Design the plate that carries the water monitor at the bow of a firefighting robot. 60 a year.

Datum: the monitor's pan axis, x forward, at the level of the two supports. Behind is the hull's front wall, 10 thick, its outer face at x = −175. Ahead is a bumper of box section from x = 60 to 120. It is straight for 110 to each side and then sweeps back by 12°. Both are S355.

The monitor's foot is a flange 220 across and 15 thick, held by four M10 × 25 screws at (83, ±34) and (−34, ±83). Its supply pipe, 114.3 across, comes down through the foot, turns back toward the hull below the plate and runs on through a notch in the hull's wall, 120 wide and open at the top. Pipe and foot are one weldment, lowered in from above. An air-inlet cover needs two M6 threads at (−155, ±150).

Recoil tips the foot with up to 1.4 kN m, with the monitor turned up to 45° either way. Water and rubble get everywhere.

The pipe weldment decides the shape. Its horizontal run has to drop past the plate, so the plate has a slot 118.3 wide, open to the rear, which leaves 2 mm on each side of the pipe.

That leaves two legs from hull to bumper. At the pan axis each is 107 wide. The supports are 235 apart and the axis is 175 from the hull, so the legs take 1.4 × 175/235 = 1.04 kN m. With 12 mm plate the stress is about 200 MPa dead ahead, and about 220 with the monitor turned by 45°, leaving the foot's own stiffness out. S355 bears that; mild steel would be close to yield.

The plate is 420 wide at the hull and narrows to 220, the bumper's straight length. It laps 48 over the bumper and runs 20 past the wall's inner face, so both edges can be welded. The M10 screws get 10 mm of thread. The outline is laser-cut, and the six holes are tapped in a jig.

CAD program (CadQuery, mm):

```python
"""Platform. x = 0 lies 1025 behind the monitor's pan axis, and z = 0 halfway up the plate, 6 above its supports."""

import math
import cadquery as cq


def cos(degrees):
    return math.cos(math.radians(degrees))


def sin(degrees):
    return math.sin(math.radians(degrees))


def ring(radius, count, start=0):
    """Points evenly spaced on a circle."""
    return [(radius * cos(start + 360 * k / count), radius * sin(start + 360 * k / count)) for k in range(count)]


HULL_FRONT = 850
BUMPER_X = 1145
BUMPER_FLAT = 110
PLATFORM_T, PLATFORM_Y = 12, 210
WELL_SCREWS_Y = (-150, 150)
MAIN_D = 114.3
MONITOR_BOLTS = ring(90, 8, 22.5)  # DN100 PN16
PEDESTAL_BOLTS = [MONITOR_BOLTS[k] for k in (0, 2, 5, 7)]  # under four of the eight bolt holes of the monitor's flange, higher up the pipe; a key reaches the foot's screws through them
PAN_X = 1025

back = HULL_FRONT - 30

result = (
    cq.Workplane("XY")
    .polyline([(back, -PLATFORM_Y), (940, -PLATFORM_Y), (BUMPER_X - 12, -BUMPER_FLAT), (BUMPER_X - 12, BUMPER_FLAT), (940, PLATFORM_Y), (back, PLATFORM_Y)])
    .close()
    .extrude(PLATFORM_T / 2, both=True)
    .edges("|Z")
    .fillet(10)
    .faces(">Z")
    .workplane(origin=(0, 0, 0))
    .pushPoints([(back, 0)])
    .slot2D(2 * (PAN_X - back) + MAIN_D + 4, MAIN_D + 4)
    .cutThruAll()
    .pushPoints([(PAN_X + x, y) for x, y in PEDESTAL_BOLTS])
    .hole(10)
    .pushPoints([(HULL_FRONT + 20, y) for y in WELL_SCREWS_Y])
    .hole(6)
)
```
